The moving lower tier of a suction head needs a shell to keep chips off two ejectors and their hoses. Datum: tool axis and the shell's underside, mm.

- Its floor is clamped between a plate above, 134 × 192 with 25.5 corners, and two cup rails below, by six M5 screws at (±21, −81/0/81).
- Hoses pass down along x = ±44, over 126 mm of length.
- M6 cap screws, head Ø10, pass up at four points on Ø63, at 45°.
- A fixed cover surrounds it from above: inside 158 × 216, lower edge 55 above the datum at rest. The tier rises 10 into it.
- The upper plate of the head is 92 above the datum at rest.
- It moves at up to 12 m/s².
- 150 a year.

Walls and floor carry almost nothing, so 1 mm steel sheet does, folded up on eight sides from a laser-cut star. A thin floor also matters because it lies inside the screwed joint between plate and rails.

The outside is 140 × 198 mm with 26 mm corners. That leaves at least 9 mm to the fixed cover all round, while the plate still sits flat inside the bends. The walls are 62 mm high: they reach 7 mm into the cover at rest, and after the 10 mm rise they are still 20 mm below the upper plate.

Two slots of 146 × 10 mm pass the hoses, and four Ø11 holes let the mounting screws through with their heads. Each end wall also has three 3 mm holes.

Bends stop 1 mm short of the corners, and the flanges close them above. The short sides are folded first. Edges are brushed, then the tray is powder-coated. The floor is masked where the plate and the rails bear on it, since a coat there would creep and slacken the six M5 screws.

The model, in FreeCAD:

```python
"""Head tray."""

import math
import FreeCAD as App
import Part
from FreeCAD import Vector

UP = Vector(0, 0, 1)
FAR = Vector(0, 1, 0)
CLEAR = {3: 3.4, 4: 4.5, 5: 5.5, 6: 6.6, 8: 9, 10: 11, 12: 13.5}
LOWER_TIER = (140, 198, 26, 62)
COVER_T = 1
COVER_BEND = 1
CORNER_RELIEF, CORNER_WING = 1, 0.3  # the bends stop short of the corners, and the flanges close them above
FLANGE_CIRCLE = 63
KEY_HOLE = 11  # the head's screws and their key pass up through rails, tray and floating plate
TRAY_HOLES, TRAY_HOLE_D = ((-30, 50), (30, 50), (0, 13)), 3  # in both end walls
RAIL_BOLTS = (-81, 0, 81)
RAIL_BOLT_X = 21
EJECTOR_X = 44
HOSE_SLOT = (146, 10)


def polar(r, angle):
    return r * math.cos(math.radians(angle)), r * math.sin(math.radians(angle))


def octagon(w, h, corner):
    return [(w / 2, h / 2 - corner), (w / 2 - corner, h / 2), (corner - w / 2, h / 2), (-w / 2, h / 2 - corner),
            (-w / 2, corner - h / 2), (corner - w / 2, -h / 2), (w / 2 - corner, -h / 2), (w / 2, corner - h / 2)]


def slot(length, width, u, t):
    """A cutter for a slot along y, centred at x = u, through a sheet t thick."""
    r = width / 2
    y = length / 2 - r
    edges = [
        Part.LineSegment(Vector(u + r, -y, 0), Vector(u + r, y, 0)).toShape(),
        Part.Arc(Vector(u + r, y, 0), Vector(u, y + r, 0), Vector(u - r, y, 0)).toShape(),
        Part.LineSegment(Vector(u - r, y, 0), Vector(u - r, -y, 0)).toShape(),
        Part.Arc(Vector(u - r, -y, 0), Vector(u, -y - r, 0), Vector(u + r, -y, 0)).toShape(),
    ]
    return Part.Face(Part.Wire(edges)).extrude(UP * t)


def bent(start, outward, height, t, r):
    """The section of a sheet t thick that runs outward from start and bends up to height, with r inside the bend."""
    def at(u, v):
        return start + outward * u + UP * v

    out = r + t
    s = math.sqrt(0.5)
    edges = [
        Part.Arc(at(0, 0), at(out * s, out - out * s), at(out, out)).toShape(),
        Part.LineSegment(at(out, out), at(out, height)).toShape(),
        Part.LineSegment(at(out, height), at(r, height)).toShape(),
        Part.LineSegment(at(r, height), at(r, out)).toShape(),
        Part.Arc(at(r, out), at(r * s, out - r * s), at(0, t)).toShape(),
        Part.LineSegment(at(0, t), at(0, 0)).toShape(),
    ]
    return Part.Face(Part.Wire(edges))


def holes_at(spots, d, t):
    return [Part.makeCylinder(d / 2, t, Vector(u, v, 0)) for u, v in spots]


TOOL_BOLTS = [polar(FLANGE_CIRCLE / 2, a) for a in range(45, 360, 90)]
RAIL_SCREWS = [(k * RAIL_BOLT_X, y) for k in (-1, 1) for y in RAIL_BOLTS]


def hose_slots():
    return [slot(*HOSE_SLOT, k * EJECTOR_X, COVER_T) for k in (-1, 1)]


def pan_floor(tier):
    """The corners of a pan's flat floor, inside its bends."""
    inset = COVER_T + COVER_BEND
    return octagon(tier[0] - 2 * inset, tier[1] - 2 * inset, tier[2] - inset * (2 - math.sqrt(2)))


def tray_cuts():
    return [*hose_slots(), *holes_at(RAIL_SCREWS, CLEAR[5], COVER_T), *holes_at(TOOL_BOLTS, KEY_HOLE, COVER_T)]


tier = LOWER_TIER
cuts = tray_cuts()
end_holes = [Part.makeCylinder(TRAY_HOLE_D / 2, 2 * tier[1], Vector(x, -tier[1], z), FAR) for x, z in TRAY_HOLES]

floor, out = [Vector(x, y, 0) for x, y in pan_floor(tier)], COVER_T + COVER_BEND
sheet = Part.Face(Part.makePolygon(floor + floor[:1])).extrude(UP * COVER_T).cut(cuts)

walls = []
for a, b in zip(floor, floor[1:] + floor[:1]):
    length = (b - a).Length
    along = (b - a).normalize()
    outward = along.cross(UP)

    section = bent(a + along * CORNER_RELIEF, outward, tier[3], COVER_T, COVER_BEND)
    walls.append(section.extrude(along * (length - 2 * CORNER_RELIEF)))

    start = a - along * CORNER_WING
    low, high = UP * (out + 2 * CORNER_RELIEF), UP * tier[3]
    corners = [start + outward * COVER_BEND + low, start + outward * out + low,
               start + outward * out + high, start + outward * COVER_BEND + high]
    wing = Part.Face(Part.makePolygon(corners + corners[:1]))
    walls.append(wing.extrude(along * (length + 2 * CORNER_WING)))

sheet = sheet.multiFuse(walls).removeSplitter()
result = sheet.cut(end_holes)
Part.show(result)
```
